Design the cap for a rotating acetal sleeve that spins and lifts a robot's mop pad. It roofs two helical slots and carries the upper bearing. Heights are in mm above the floor, on the sleeve's axis.

The sleeve ends at 57, where it is 16.2 outside and 11.1 inside. Two opposed slots pass through its wall, open at the top, each from -20 to 137 degrees, counterclockwise from above. A 3 mm round lug rests in each at 0 degrees, its centre 42.3 up. It climbs 12 in 120 degrees, 36 a turn, and reaches 7.9 from the axis. The 10 mm spindle that carries the lugs rises to 56.7. While mopping, it pushes up with about 6 N at 260 rpm.

The bearing has a bore of 10 and an inner ring 12.9 across, from 59 to 64. The case leaves a radius of 10.7 below it and a ceiling at 68. Yearly need: 200,000.

The lugs need a roof as steep as their floor, and it can't belong to the sleeve, or the slots would be closed. So the cap has two hanging tongues, 5.5 to 8.5 from the axis, whose undersides follow the 36 mm lead just above the lugs. They carry the spindle's 6 N and clear the spindle itself by 0.5. Everything helical faces down, so one core forms it without slides.

I mould the cap in acetal like the sleeve, so that the two can be welded. A skirt, 1.5 thick, reaches 2.2 down over the sleeve's end with 0.05 of play and centres the cap.

The bearing sits on a 9.84 journal with six crush ribs. Its shoulder is 12.4 across, less than the 12.9 inner ring, so it can't rub on the outer one. The journal is hollow, which keeps its wall near 1.7. It ends at 64.4, below the ceiling.

The model, in build123d:

```python
"""Left sleeve cap."""

from math import cos, hypot, pi, radians, sin
from build123d import *

DRAFT, LOW_WALL = 0.6, 3  # walls up to LOW_WALL high need no draft
RIB_R, RIB_GRIP, RIB_ROOM = 0.6, 0.09, 0.08  # crush ribs: radius, interference on the diameter, and the gap between them
ORIGIN = (0, 0)
PAD_LIFT = 10.5
PAD_FLOAT = 1.5
STROKE = PAD_LIFT + PAD_FLOAT
SPINDLE_R = 5
LUG_R = 1.5
LUG_Z = 42.3
LIFT_TURN = 120
LUG_ROOM = 17
SLEEVE_TOP = 57


def toward(start, length, angle):
    """The point that lies length from start, at angle degrees from +X."""
    return (start[0] + length * cos(radians(angle)), start[1] + length * sin(radians(angle)))


def disc(r, at=(0, 0)):
    with BuildSketch() as s:
        with Locations(at[:2]):
            Circle(r)
    return s.sketch


def discs(r, points):
    return [disc(r, at) for at in points]


def outline(*corners):
    """A polygon; a corner (x, y, r) is rounded."""
    area = sum(a[0] * b[1] - a[1] * b[0] for a, b in zip(corners, corners[1:] + corners[:1]))
    with BuildSketch() as s:
        Polygon(*[c[:2] for c in (corners if area > 0 else corners[::-1])], align=None)
        for x, y, r in (c for c in corners if len(c) > 2 and c[2]):
            fillet(s.vertices().sort_by_distance((x, y, 0))[0], r)
    return s.sketch


def crush_ribs(d, side, count=6):
    """Ribs that grip a ring of diameter d from outside (side 1) or inside (side -1), and take up the moulding's scatter."""
    return discs(RIB_R, [toward(ORIGIN, (d - side * RIB_GRIP) / 2 + side * RIB_R, (k + 0.25) * 360 / count) for k in range(count)])


def sector(r0, r1, a0, a1, at=(0, 0)):
    """Part of a ring, from angle a0 to a1."""
    with BuildSketch() as s:
        with BuildLine():
            for r in (r0, r1):
                CenterArc(at, r, a0, a1 - a0)
            for a in (a0, a1):
                Line(toward(at, r0, a), toward(at, r1, a))
        make_face()
    return s.sketch


def prisms(sketches, z0, z1, draft=None, on=Plane.XY):
    """Extrusions that are true at z0 and lean in toward z1; low ones have no draft."""
    draft = (DRAFT if abs(z1 - z0) > LOW_WALL else 0) if draft is None else draft
    solids = []
    for sketch in sketches if isinstance(sketches, list) else [sketches]:
        for face in sketch.faces():
            solid = Solid.extrude(face.moved(Pos(0, 0, z0)), (0, 0, z1 - z0))
            if draft:
                sides = [f for f in solid.faces() if abs(f.normal_at().Z) < 0.5]
                solid = solid.draft(sides, Plane((0, 0, z0), z_dir=(0, 0, z1 - z0)), draft)
            solids.append(solid.moved(on.location))
    return solids


def prism(sketch, z0, z1, draft=None, on=Plane.XY):
    return prisms(sketch, z0, z1, draft, on)[0]


def pad(sketches, z0, z1, draft=None, on=Plane.XY):
    """Adds an extrusion to the part being built."""
    add(prisms(sketches, z0, z1, draft, on))


def spun(*profile, at=(0, 0)):
    """A body of revolution about an upright axis, from its (r, z) or (r, z, fillet) corners."""
    with BuildPart() as p:
        revolve(outline(*profile).moved(Plane.XZ.location), Axis.Z)
    return p.part.solid().moved(Pos(*at))


def over_ramp(plan, side, hand):
    """What lies over the floor (side -1) or over the roof (side 1) of the two helical slots in which a spindle's lugs climb."""
    lead, turn = STROKE * 360 / LIFT_TURN, LIFT_TURN + 2 * LUG_ROOM + 10
    foot = LUG_Z + side * (LUG_R * hypot(1, lead / (2 * pi * (SPINDLE_R + 0.3))) + 0.06) - lead * (LUG_ROOM + 5) / 360
    edges = [Edge.make_helix(lead, lead * turn / 360, r, (0, 0, foot)).rotate(Axis.Z, -LUG_ROOM - 5) for r in (4.5, 9.2)]
    room = Solid.extrude(Face.make_surface_from_curves(*edges), (0, 0, 25)) & prism(plan, SLEEVE_TOP + 0.5, 36, 0.8)
    return [(room if hand > 0 else room.mirror(Plane.XZ)).rotate(Axis.Z, turn) for turn in (0, 180)]


hand = 1

top = SLEEVE_TOP
with BuildPart() as p:
    add(spun((8.2, top - 2.2), (9.7, top - 2.2), (9.65, top + 1.5), (6.2, top + 1.5), (6.2, top + 2), (5 - RIB_ROOM, top + 2), (5 - RIB_ROOM, top + 7), (4.7, top + 7.4), (0, top + 7.4),
             (0, top + 5.9), (3.2, top + 5.9), (3.3, top), (8.15, top)))
    pad(crush_ribs(10, -1), top + 2, top + 6.6, 0)  # bearing 6800
    add(over_ramp(sector(5.5, 8.5, -LUG_ROOM - 1.5, LIFT_TURN - 4), 1, hand))

result = p.part
```
